Behind a spraying drone's tank, which ends at y = 106, a 173 × 110 mm battery of 6.8 kg drops through this floor, centred at (0, 185); positions are in mm from the craft's centre, y rearward. M5 screws join the floor to two rails at (±157, 118 and 141), two legs at (±105.9, 174 and 218) and two blocks under the rear arms at (±156.8, 163.7), (±133.8, 196.5) and (±137.9, 150.5), each of which may pull outward with 4.0 kN. From below, M4 screws hold the battery's cradle at (±45, 114.5 and 255.5), two hooks for folded arms at (±147.2 and ±162.2, 225.5) and a cable clip at (124, 126), and heavy cables rise through a 25 mm grommet at (111, 262); the place is wet with spray, and the yearly need is 1,500.

The battery's window decides the layout. The pack needs 173 × 110 mm, and I give it 1.5 mm of play a side, so the window is 176 × 113 mm. What remains is a frame that must still carry the arm blocks' pull. With three M5 bolts sharing 4.0 kN, each bears with 1.3 kN on 5 × 3 mm, or 89 MPa, which 3 mm of 6061-T6 stands.

Between the window and the leg screws 15 mm of plate is left. The strip behind the window is about 40 mm wide.

The hooks' outer screws lie close to the frame's edge, so the outline grows an ear on each side, out to x = 177. All M4 screws come from below into pressed-in nuts in 5.4 mm holes, because nobody can hold a loose nut beside the battery. Nothing is tapped, so the plate is only laser-cut, deburred and anodised.

CAD program (OpenSCAD, mm):

```openscad
// Rear floor.

$fn = 96;

SPAN_X = 1190;
SPAN_Y = 990;
ARM_ANGLE = 35;
PLATE = 3;
RAIL_W = 20;
RAIL_H = 40;
FRONT_Z = 365;
FLOOR_TOP = FRONT_Z - RAIL_H / 2;
FLOOR_Z = FLOOR_TOP - PLATE;
RAIL_X = 157;
RAIL_BOLTS = [118, 141];
FRAME_X = RAIL_X + RAIL_W / 2;
ARM_L = 530;
HEAD_L = 10;
BLOCK_BOLTS = [[-19, -20], [-19, 20], [-42, -20]];
CLINCH_HOLE = 5.4;
HOOK_W = 20;
LEG_D = 25;
FOOT_X = 164;
LEG_LEAN = 10;
LEG_Y = 196;
LEG_TOP_X = FOOT_X - (FLOOR_Z - LEG_D / 2) * tan(LEG_LEAN);
SOCKET_SCREW_Y = 22;
KEY_AT = [111, 262];
TANK_BACK = 106;
BATTERY = [173, 110, 243];
BATTERY_Y = 185;
BAY_PLAY = 1.5;
CRADLE_SCREW = [45, 70.5];
FLOOR_CLIP = [124, 126];
LARGE_GROMMET_HOLE = 25;
CLEAR_5 = 5.5;
PLATE_ROUND = 2;
WINDOW_ROUND = 3;

// A point of the rear right arm, measured from its root.
function root_point(x, y) = [
    SPAN_X / 2 + (x - ARM_L) * cos(ARM_ANGLE) - y * sin(ARM_ANGLE),
    SPAN_Y / 2 + (x - ARM_L) * sin(ARM_ANGLE) + y * cos(ARM_ANGLE)
];

function both(points) = [for (p = points, side = [-1, 1]) [side * p[0], p[1]]];

// A closed outline from its right half, which runs from front to back.
function whole(half) = concat(
    half,
    [for (i = [len(half) - 1 : -1 : 0]) [-half[i][0], half[i][1]]]
);

ROOT_EDGE = [for (y = [-25, 40]) root_point(-HEAD_L - 0.5, y)];
HOOK_NUTS = [[162.21, 225.52], [147.21, 225.52]];
HOOK_EAR = [for (way = [-1, 1]) [FRAME_X + 10, HOOK_NUTS[0][1] + way * (HOOK_W / 2 + 1)]];  // a front hook hangs under it

EDGE = whole([
    [104, TANK_BACK + 2],
    [RAIL_X - 10, 120],
    [RAIL_X - 10, 96],
    [FRAME_X, 96],
    [FRAME_X, ROOT_EDGE[0][1]],
    HOOK_EAR[0],
    HOOK_EAR[1],
    [ROOT_EDGE[1][0], HOOK_EAR[1][1] + 8],
    [ROOT_EDGE[1][0], 270],
    [120, 282]
]);

LEG_SCREWS = both([for (y = [-SOCKET_SCREW_Y, SOCKET_SCREW_Y]) [LEG_TOP_X, LEG_Y + y]]);
RAIL_SCREWS = both([for (y = RAIL_BOLTS) [RAIL_X, y]]);
TANG_SCREWS = both([for (p = BLOCK_BOLTS) root_point(p[0], p[1])]);
CRADLE_SCREWS = both([for (way = [-1, 1]) [CRADLE_SCREW[0], BATTERY_Y + way * CRADLE_SCREW[1]]]);

// Straight sides, all corners rounded.
module outline(points, radius) {
    offset(r = -radius) offset(delta = radius)
        offset(r = radius) offset(delta = -radius)
            polygon(points);
}

module bay() {
    translate([0, BATTERY_Y])
        offset(r = WINDOW_ROUND) offset(delta = -WINDOW_ROUND)
            square([BATTERY[0] + 2 * BAY_PLAY, BATTERY[1] + 2 * BAY_PLAY], center = true);
}

module holes(d, points) {
    for (p = points)
        translate(p) circle(d = d);
}

linear_extrude(PLATE)
    difference() {
        outline(EDGE, PLATE_ROUND);
        bay();
        holes(CLEAR_5, concat(LEG_SCREWS, RAIL_SCREWS, TANG_SCREWS));
        holes(LARGE_GROMMET_HOLE, [KEY_AT]);
        holes(CLINCH_HOLE, concat(CRADLE_SCREWS, [FLOOR_CLIP], both(HOOK_NUTS)));
    }
```
